We need 100,000 floor pans a year for a 0.43 kg rolling toy, at least 4 mm clear of the floor (z 0; x sideways, y rearward from the centre). A deck with a many-sided outline, 108 by 117 mm, meets it at z 27, with 4.6 mm screw bosses at (0, ±53.5) and (±48.6, 0); the head's screws enter at (±24.6, -29), z 40. A gearbox 39 mm wide reaches down to z 6.5 and rests two arms at z 15, y ±39.8, beside 36 mm wheels at x ±19.7 to 26.7 and 16 mm rollers at y ±46 in rising shoes, 4.8 by 5.8 mm. Eight levers, bored 6.6 mm, turn from z 17.8 on 3 mm pins at (±22.5, ±42) and (±41.5, ±16.5), each pressed down by a spring of 4 N and pushed from the side with 2 N; 5 mm bars slide at x ±32; and 19 mm arm roots swing 15° each way above z 20, heading 55° and 12.5° off x.

Everything that moves stands on this piece, so it has to place many features in one shot. I mould it in ABS with 1.5 mm walls, and draw all posts, guides and screw tubes upright so that the mould opens without slides. The arm windows run up to the seam for the same reason.

Only the middle needs depth: a keel 31 mm wide drops to z 5, and a wider belly beside it clears the gearbox. Each lever sits on an 8.6 mm shoulder and turns on a 6.4 mm post, bored 6.8 mm deep for the steel pin, which takes the side load. Pairs of 1 mm guides leave the bars 0.2 mm a side.

Four screw tubes end at the seam. Two more rise to z 40, so the head can come off while the base stays shut.

The part in CadQuery (millimetres):

```python
"""Tub."""

from math import cos, radians, sin, tan

import cadquery as cq

DRAFT, SLIGHT = 1, 0.6  # on walls that show; on bosses and in bores
PILOT_D = 1.8
CLEAR_D = 2.5
HEAD_D = 4.8
BOSS_D, TUBE_D = 4.6, 7.2  # a boss that takes a screw, and one that sinks its head
LIP = 1.5  # what a screw head bears on
LEAD = 0.3  # lead-in of pins and bores
WALL = 1.5
KEEL_Z = 5
TUB_Z = 14.5
SEAM_Z = 27
DECK_Z = 42
FLOOR_Z = TUB_Z + WALL
ROOF_T = 1.9  # the deck's roof is thicker than its skirt, against knocks on the tentacles
CEILING_Z = DECK_Z - ROOF_T
BASE_CORNERS = [(13, -58.5), (18, -57.2), (45.5, -38), (54, 0)]  # one quarter
KEEL_W, KEEL_L, KEEL_R = 31, 115, 4
BELLY_W, BELLY = 42.4, [(18.5, KEEL_Z), (34.2, 9), (34.4, TUB_Z + 1)]  # room for the gearbox
WINDOW_W, SILL_Z, LINTEL_Z = 25.5, 19, 33.8
WINDOWS = [(28.9, -49.6, -55), (50, -17.9, -12.5), (50, 17.9, 12.5), (28.9, 49.6, 55)]  # x, y, facing
BASE_SCREWS = [(0, -53.5), (0, 53.5), (-48.6, 0), (48.6, 0)]
NECK_SCREW = (24.6, -29)
PIVOTS = {1: (22.5, -42), 2: (41.5, -16.5), 3: (41.5, 16.5), 4: (22.5, 42)}
BAR_X, BAR_W, BAR_Z = 32, 5, (FLOOR_Z + 0.1, 17.6)
LEVER_Z = 17.8
POST_D = 6.4
POST_Z = 22.5
PIVOT_D = 3
PIVOT_Z = 15.7
PLAY = 0.2
WHEEL_D = 36
WHEEL_X = (19.7, 26.7)
CASE_X = 19.3
ARM_Z = 15
ARM_SCREWS = [(0, -39.8), (0, 39.8)]
ROLLER_D, ROLLER_Y, ROLLER_X, ROLLER_AXLE_D = 16, 46, (4.8, 8.3), 3
SHOE = (4.8, 5.8)
GUIDE_Z = 12


def both(half):
    """A closed outline from its half at x >= 0."""
    return [*half, *((-x, v) for x, v in reversed(half) if x)]


def twice(x, v):
    return [(x, v), (-x, v)]


def at_z(z):
    return cq.Workplane("XY", origin=(0, 0, z))


def grown(outline, by):
    """A counterclockwise polygon with its sides moved outward by so much."""
    points = [cq.Vector(*p) for p in outline]
    normals = [(b - a).normalized().cross(cq.Vector(0, 0, 1)) for a, b in zip(points, points[1:] + points[:1])]
    return [(p + (m + n) * (by / (1 + m.dot(n)))).toTuple()[:2] for p, m, n in zip(points, normals[-1:] + normals, normals)]


def block(x, y, z):
    return cq.Workplane("XY").box(x[1] - x[0], y[1] - y[0], z[1] - z[0], centered=False).translate((x[0], y[0], z[0]))


def placed(shape, z, spots):
    return at_z(z).pushPoints(spots).eachpoint(lambda spot: shape.moved(spot), True)


def peg(d, z, length, spots=((0, 0),), draft=SLIGHT):
    """Round pegs or holes that start at a height z at diameter d and narrow along their length."""
    tip = d / 2 - abs(length) * tan(radians(draft))
    way = cq.Vector(0, 0, 1 if length > 0 else -1)
    return placed(cq.Solid.makeCone(d / 2, tip, abs(length), cq.Vector(0, 0, 0), way), z, spots)


def pins(d, z, length, spots):
    """Upright pegs with a lead-in on their tips."""
    return placed(peg(d, 0, length).faces(">Z").edges().chamfer(LEAD).val(), z, spots)


def rib(z, x, y, height, draft=SLIGHT):
    """A block between two values of x and two of y that starts at a height z and narrows toward its other end."""
    width, length = x[1] - x[0], y[1] - y[0]
    narrowing = 2 * abs(height) * tan(radians(draft))
    return (
        cq.Workplane("XY", origin=((x[0] + x[1]) / 2, (y[0] + y[1]) / 2, z))
        .rect(width, length)
        .workplane(offset=height)
        .rect(width - narrowing, length - narrowing)
        .loft(ruled=True)
    )


def tub_form(inset=0.0):
    """Drum, keel and belly as one solid, set in by so much."""
    outline = both([*BASE_CORNERS, *((x, -y) for x, y in BASE_CORNERS[-2::-1])])
    depth = SEAM_Z - TUB_Z - inset
    drum = (
        at_z(SEAM_Z)
        .polyline(grown(outline, -inset))
        .close()
        .workplane(offset=-depth)
        .polyline(grown(outline, -inset - depth * tan(radians(DRAFT))))
        .close()
        .loft(ruled=True)
    )
    half_w, half_l = KEEL_W / 2 - inset, KEEL_L / 2 - inset
    keel = (
        rib(FLOOR_Z + 1, (-half_w, half_w), (-half_l, half_l), KEEL_Z + inset - FLOOR_Z - 1, DRAFT)
        .faces("<Z")
        .edges("<X or >X")
        .fillet(KEEL_R - inset)
    )
    half_w = BELLY_W / 2 - inset
    side = both([*BELLY[:2], (BELLY[2][0], FLOOR_Z + 4)])
    belly = rib(FLOOR_Z + 1, (-half_w, half_w), (-40, 40), -14).intersect(
        cq.Workplane("YZ", origin=(-30, 0, 0)).polyline(grown(side, -inset)).close().extrude(60)
    )
    return drum.union(keel).union(belly)


def window_planes():
    """A plane in each window, facing out."""
    facings = [(side * x, y, side * cos(radians(a)), sin(radians(a))) for x, y, a in WINDOWS for side in (1, -1)]
    return [cq.Plane(origin=(x, y, 0), xDir=(-v, u, 0), normal=(u, v, 0)) for x, y, u, v in facings]


ALL_PIVOTS = [spot for pivot in PIVOTS.values() for spot in twice(*pivot)]


def floor_openings():
    """For the wheels, the cranks and the rollers."""
    openings = block((CASE_X, WHEEL_X[1] + 0.7), (-WHEEL_D / 2 - 1, WHEEL_D / 2 + 1), (0, FLOOR_Z + 1))
    openings = openings.union(block((WHEEL_X[1], BAR_X - 1), (-7, 7), (0, FLOOR_Z + 1)))
    for y in (ROLLER_Y, -ROLLER_Y):
        openings = openings.union(
            block(
                (ROLLER_X[0] - PLAY, ROLLER_X[1] + 0.5),
                (y - ROLLER_D / 2 - 0.4, y + ROLLER_D / 2 + 0.4),
                (0, KEEL_Z + WALL + 0.5),
            )
        )
    return openings.mirror("YZ", union=True)


def boss_ties(z, height):
    """Ribs, thinnest at the seam, from the base's screw bosses to the wall."""
    across, out = (-1.1, 1.1), lambda v: sorted((v, v + (4 if v > 0 else -4)))
    return [rib(z, *((across, out(y)) if y else (out(x), across)), height, -SLIGHT) for x, y in BASE_SCREWS]


def make_tub():
    keel_floor = KEEL_Z + WALL
    tub = tub_form().cut(tub_form(WALL))
    half = WINDOW_W / 2
    window = both([(half - 0.2, SILL_Z), (half, SEAM_Z), (half - 0.2, LINTEL_Z)])
    for plane in window_planes():
        tub = tub.cut(cq.Workplane(plane).workplane(offset=-3).polyline(window).close().extrude(6))

    # posts of the levers and hubs, and guides of the slide bars
    tub = (
        tub.union(peg(POST_D + 2.2, FLOOR_Z, LEVER_Z - FLOOR_Z, ALL_PIVOTS))
        .union(pins(POST_D, LEVER_Z, POST_Z - LEVER_Z, ALL_PIVOTS))
        .cut(peg(PIVOT_D + 0.2, POST_Z, PIVOT_Z - POST_Z, ALL_PIVOTS))
        .cut(peg(PIVOT_D + 0.2 + 2 * LEAD, POST_Z, -LEAD - 0.2, ALL_PIVOTS, 45))
    )
    beside = BAR_W / 2 + PLAY + 0.5
    guides = [spot for x in (BAR_X - beside, BAR_X + beside) for y in (-21, 21) for spot in twice(x, y)]
    tub = tub.union(at_z(FLOOR_Z).pushPoints(guides).rect(1, 8).extrude(BAR_Z[1] - FLOOR_Z))

    # bosses of the gearbox, and guides of the rollers and their shoes
    tub = tub.union(peg(BOSS_D, ARM_Z, keel_floor - ARM_Z, ARM_SCREWS, -SLIGHT))
    for y in (-ROLLER_Y, ROLLER_Y):

        def about(half_x, half_y, draft):
            return rib(keel_floor, (-half_x, half_x), (y - half_y, y + half_y), GUIDE_Z - keel_floor, draft)

        tub = tub.union(
            about(ROLLER_X[0] - 0.5, SHOE[1] / 2 + 1.4, SLIGHT)
            .cut(about((SHOE[0] + PLAY) / 2, (SHOE[1] + PLAY) / 2, -SLIGHT))
            .cut(about(ROLLER_X[0], (ROLLER_AXLE_D + PLAY) / 2, -SLIGHT))
        )

    # screw tubes
    for spot in BASE_SCREWS:
        foot = keel_floor if spot[1] else FLOOR_Z
        tub = tub.union(peg(TUBE_D - 0.2, SEAM_Z, foot - SEAM_Z, [spot], -SLIGHT))
    for tie in boss_ties(SEAM_Z, FLOOR_Z - 0.5 - SEAM_Z):
        tub = tub.union(tie)
    tub = (
        tub.cut(peg(HEAD_D, SEAM_Z - 1 - LIP, -SEAM_Z, BASE_SCREWS, -SLIGHT))
        .cut(at_z(SEAM_Z).pushPoints(BASE_SCREWS).circle((BOSS_D + 0.2) / 2).extrude(-1))
        .cut(at_z(SEAM_Z).pushPoints(BASE_SCREWS).circle(CLEAR_D / 2).extrude(-4))
    )

    # two more reach up to the deck, so that the head comes off while the base stays shut
    neck, top = twice(*NECK_SCREW), CEILING_Z
    tub = (
        tub.union(peg(TUBE_D - 0.2, top, FLOOR_Z - top, neck, -SLIGHT))
        .cut(peg(HEAD_D, top - LIP, TUB_Z + LIP - top, neck, -SLIGHT))
        .cut(at_z(top).pushPoints(neck).circle(CLEAR_D / 2).extrude(-LIP))
    )

    # the holes that tapping screws cut their threads in
    pilot_depth = 8.1
    tub = tub.cut(peg(PILOT_D + pilot_depth * tan(radians(SLIGHT)), ARM_Z, -pilot_depth, ARM_SCREWS))
    return tub.cut(floor_openings())


result = make_tub()
```
